The delivery nozzle of our bottle-top acid dispenser needs a closure that gloved fingers can screw on and off. Measure upward from the nozzle's end face. The nozzle is 4 mm across at its end and 4.2 mm at 12.5 mm. An M7 x 1 thread follows from 12.5 to 17.5 mm, and the spout housing begins at 17.7 mm. Seal on the end face.

The closure must stay on its tether. This ends in a polypropylene eye, 10 mm in the bore and 1.6 mm thick, centred at 14 mm and pushed on from below. The closure has to turn inside it.

Someone may push the pump with 40 N while the nozzle is shut, which gives 2.5 bar. Concentrated nitric and hydrochloric acid and 30% peroxide reach the inside at 15 to 40 °C, and must pick up no metals. We need 3,000 a year.

Acid, peroxide and the ban on metals point to PTFE. It can't be melt moulded, so the cap is turned, then its mouth is bored and tapped.

At 2.5 bar the 4 mm end face sees 0.25 x 12.6 = 3.1 N, which is little for an M7 thread. What matters is that the floor lands first. It lies 17.5 mm deep, so it meets the nozzle while the mouth is still 0.2 mm below the housing. The thread is 6.2 mm deep for a male thread of 5 mm. Beyond it a 6 mm bore gives the tap 1.5 mm of run-out, and the 4.5 mm bore clears the nozzle by at least 0.15 mm.

The tether's eye sits in a groove 9.7 mm across and 2 mm wide, loose enough to turn. Below the groove a cone widens from 7.6 to 10.8 mm. It stretches the eye by 0.8 mm as it goes on, and the shoulder keeps it there.

The model, in FreeCAD:

```python
"""Tip cap. Z = 0 is its mouth, 17.5 mm above the nozzle's end face when shut, and Z runs down to the closed tip.

BEND_Z, CAP_Z and TETHER_Z are heights that count upward from 2 mm below that end face.
"""

import FreeCAD as App
import Part
from FreeCAD import Vector

BEND_Z = 25
CAP_M = 7
CAP_PITCH = 1
CAP_THREAD = 5
NOZZLE_L = 23
CAP_Z = 19.5
CAP_L = 20
TETHER_Z = 16
EYE_BORE = 10
CAP_FLOOR = NOZZLE_L - BEND_Z + CAP_Z
EYE_ROOT, EYE_FROM, EYE_TO = EYE_BORE - 0.3, CAP_Z - TETHER_Z - 1, CAP_Z - TETHER_Z + 1
CAP = [(10.2, 0), (11.4, 0.8), (11.4, EYE_FROM), (EYE_ROOT, EYE_FROM), (EYE_ROOT, EYE_TO), (10.8, EYE_TO), (7.6, 10.5), (7, CAP_L - 0.7), (5.6, CAP_L)]
CAP_BORES = [(CAP_M, CAP_THREAD + 1.2), (CAP_M - CAP_PITCH, CAP_THREAD + 2.7), (4.5, CAP_FLOOR)]


def spin(points):
    """Revolves a closed contour of (diameter, height) about Z."""
    contour = [Vector(d / 2, 0, z) for d, z in points]
    face = Part.Face(Part.makePolygon(contour + contour[:1]))
    return face.revolve(Vector(0, 0, 0), Vector(0, 0, 1), 360)


def solid(points):
    """Closes a contour on its axis."""
    return [(0, points[0][1]), *points, (0, points[-1][1])]


def bores(shape, steps):
    """Flat-bottomed holes of (diameter, depth) from the XY plane."""
    for d, depth in steps:
        shape = shape.cut(Part.makeCylinder(d / 2, depth))
    return shape


result = bores(spin(solid(CAP)), CAP_BORES)
Part.show(result)
```
